Rotor vibration blurs the pictures from our camera drone. Design the soft mount that sits between the fixed plate and the floating plate above it.

Both plates are 1.9 mm thick, with 12 mm holes in line, and their facing surfaces are 12 mm apart. Six mounts share a gimbal and camera of 1.8 kg, hung from the upper plate, so each is pressed with 2.9 N at rest and 7.4 N in a hard landing. The rotors turn at 5,400 rpm in hover, which shakes the frame at 90 Hz. No more than a tenth of that should reach the camera.

Fitting must need no tools or loose hardware. The yearly need is 1,200.

Passing under a tenth at 90 Hz needs a natural frequency below about 27 Hz. The aim is 21 Hz, which passes 1 / ((90/21)² − 1) = 6%. For 1.8 kg on six mounts that means about 5.2 N/mm each, and a sag of 0.56 mm.

A solid plug would be far stiffer, so the mount is a hollow ball with a 2 mm wall, in silicone of 40 Shore A. It swells from 12 mm at the necks to 16 mm in the middle, so the wall bows under load. The stiffness is an estimate to be measured on first mouldings.

Each end has a 1.9 mm groove between two 15 mm lips, which buttons into the plate's hole. The lips taper to 13.6 mm to ease them through.

It is compression moulded round a barrel-shaped core. The 8 mm end holes stretch over the core's 12 mm belly when the part is stripped off.

The model, in build123d:

```python
"""Isolator. A hollow ball that buttons into the carrier below and the floating plate above. In 40 Shore A, six carry the gimbal at 21 Hz."""

from build123d import *

PLATE = 1.9
ISOLATOR_H, ISOLATOR_NECK, ISOLATOR_BORE, ISOLATOR_LIP = 12, 12, 8, 1.8
ISOLATOR_BULGE, ISOLATOR_COLLAR = 2, 1
FLOAT_T = PLATE


def outline(points, radius=0.0):
    """A polygon, with rounded corners."""
    area = sum(a[0] * b[1] - b[0] * a[1] for a, b in zip(points, points[1:] + points[:1]))
    with BuildSketch() as sketch:
        Polygon(*(points if area > 0 else points[::-1]), align=None)
        if radius:
            fillet(sketch.vertices(), radius)
    return sketch.sketch


def section(points):
    """The half section (r, z) of a turned piece."""
    return Plane.XZ * outline(points)


def isolator_barrel(d, low, high):
    """A rod that swells between the two plates."""
    r, foot, shoulder = d / 2, ISOLATOR_COLLAR, ISOLATOR_H - ISOLATOR_COLLAR
    with BuildPart() as part:
        with BuildSketch(Plane.XZ):
            with BuildLine():
                Polyline((r, foot), (r, low), (0, low), (0, high), (r, high), (r, shoulder))
                ThreePointArc((r, shoulder), (r + ISOLATOR_BULGE, ISOLATOR_H / 2), (r, foot))
            make_face()
        revolve()
    return part.part


lip, low, high = ISOLATOR_NECK / 2 + 1.5, -PLATE, ISOLATOR_H + FLOAT_T
with BuildPart() as part:
    add(isolator_barrel(ISOLATOR_NECK, low - ISOLATOR_LIP, high + ISOLATOR_LIP))
    for face, rise in ((low, -ISOLATOR_LIP), (0, ISOLATOR_COLLAR), (ISOLATOR_H, -ISOLATOR_COLLAR), (high, ISOLATOR_LIP)):
        revolve(section([(0, face), (lip, face), (lip - 0.7, face + rise), (0, face + rise)]))
    add(isolator_barrel(ISOLATOR_BORE, low - ISOLATOR_LIP, high + ISOLATOR_LIP), mode=Mode.SUBTRACT)

result = part.part
```
